The left end of a horizontal hollow beam needs closing, and the same part must hold one end of the long cover in front of the beam's rails. Coordinates: x along the beam from its middle, y up from its middle, z forward from the rail seat.

- The beam ends at x = -416.5. Its section spans y = ±55 and z = -118 to 25. The top edge is cut back 2 mm at the end.
- M3 threads: in the end at y = ±18, z = -4; in the top at x = -396, z = -103.
- A 1.5 mm strip on the beam's top ends at x = -385.5.
- The cover's back face is at z = 45.5. Its M3 screws are at x = -409, y = ±34.5, and its lips leave y = ±54.5 free. It weighs 12 N, half of it carried here.
- A fixed stop reaches out to x = -394.
- 300 a year, indoors.

One bent sheet does both jobs. An end plate closes the hollow section, a lip lies on the beam's top, and a second lip stands in front to carry the cover.

The top lip is 32 mm long and stops 0.5 mm from the strip. At 1.5 mm thick it continues the strip's surface. Its bend sits in the 2 mm cut-back of the beam's edge, so the plate lies flat on the end.

The front lip is 16 mm long, which keeps it 8 mm clear of the stop. It is 100 mm high and so fits between the cover's lips. Two M3 clinch nuts sit in it, because the sheet is too thin for a thread.

The cap carries only 6 N, held by two screws in the end and one on top. Steel DC01 bends cleanly at this gauge. It is laser-cut, bent twice and powder-coated.

The model, in FreeCAD:

```python
"""Left end cap, in the brief's coordinates. The ways are named as if z stood upright: here UP points forward, and FRONT points down."""

import math

import FreeCAD as App
import Part
from FreeCAD import Vector

SIDES = (-1, 1)
UP, LEFT, RIGHT, FRONT, REAR = Vector(0, 0, 1), Vector(-1, 0, 0), Vector(1, 0, 0), Vector(0, -1, 0), Vector(0, 1, 0)
CLEAR = {3: 3.4, 4: 4.5, 5: 5.5, 6: 6.6, 8: 9}  # clearance holes
CLINCH = {3: (4.2, 6.3, 1.5), 4: (5.4, 7.9, 2), 6: (8.7, 11, 4)}  # clinch nuts: hole, body, its height
COVER_T = 1.5
BEAM_H = 110
BEAM_D = 118
BEAM_COVER_L = 836
BEAM_TOP_L = 772
BEAM_LIP = 25
BEAM_COVER_SCREWS = [(side * 409, rise) for side in SIDES for rise in (-34.5, 34.5)]
END_CAP_SCREWS, END_CAP_TOP_SCREW = (-18, 18), (396, -103)
SEAT_WALL = 8
STRIP_TOP = 47


def holes(points, way, d, depth):
    """Holes from the points along way. One of a thread's size is tapped."""
    return [Part.makeCylinder(d / 2, depth, Vector(*p), way) for p in points]


def bent(t, start, corner, end):
    """Section of sheet with one square bend. start, corner and end are its outer face; the metal lies inside the bend."""
    u, v = (start - corner).normalize(), (end - corner).normalize()
    centre = corner + (u + v) * (2 * t)
    middle = (u + v) * (t / math.sqrt(2))
    outer = [corner + u * (2 * t), centre - middle * 2, corner + v * (2 * t)]
    inner = [corner + u * t + v * (2 * t), centre - middle, corner + u * (2 * t) + v * t]
    edges = [
        Part.LineSegment(start, outer[0]),
        Part.Arc(*outer),
        Part.LineSegment(outer[2], end),
        Part.LineSegment(end, end + u * t),
        Part.LineSegment(end + u * t, inner[0]),
        Part.Arc(*inner),
        Part.LineSegment(inner[2], start + v * t),
        Part.LineSegment(start + v * t, start),
    ]
    return Part.Face(Part.Wire([e.toShape() for e in edges]))


def make_right_end_cap():
    t, out, half, front = COVER_T, BEAM_COVER_L / 2, BEAM_H / 2, STRIP_TOP - COVER_T
    side = bent(t, Vector(out, -half, -BEAM_D), Vector(out, half + t, -BEAM_D), Vector(BEAM_TOP_L / 2, half + t, -BEAM_D))
    side = side.extrude(UP * (BEAM_D + BEAM_LIP))
    width = BEAM_H - 10
    flange = bent(t, Vector(out, -width / 2, BEAM_LIP), Vector(out, -width / 2, front), Vector(out - 16, -width / 2, front))
    flange = flange.extrude(REAR * width)
    cap = side.fuse(flange).removeSplitter()

    cuts = holes([(x, y, front - t) for x, y in BEAM_COVER_SCREWS if x > 0], UP, CLINCH[3][0], t)
    cuts += holes([(out, y, -SEAT_WALL / 2) for y in END_CAP_SCREWS], LEFT, CLEAR[3], t)
    cuts += holes([(END_CAP_TOP_SCREW[0], half + t, END_CAP_TOP_SCREW[1])], FRONT, CLEAR[3], t)
    return cap.cut(cuts)


result = make_right_end_cap().mirror(Vector(0, 0, 0), RIGHT)
Part.show(result)
```
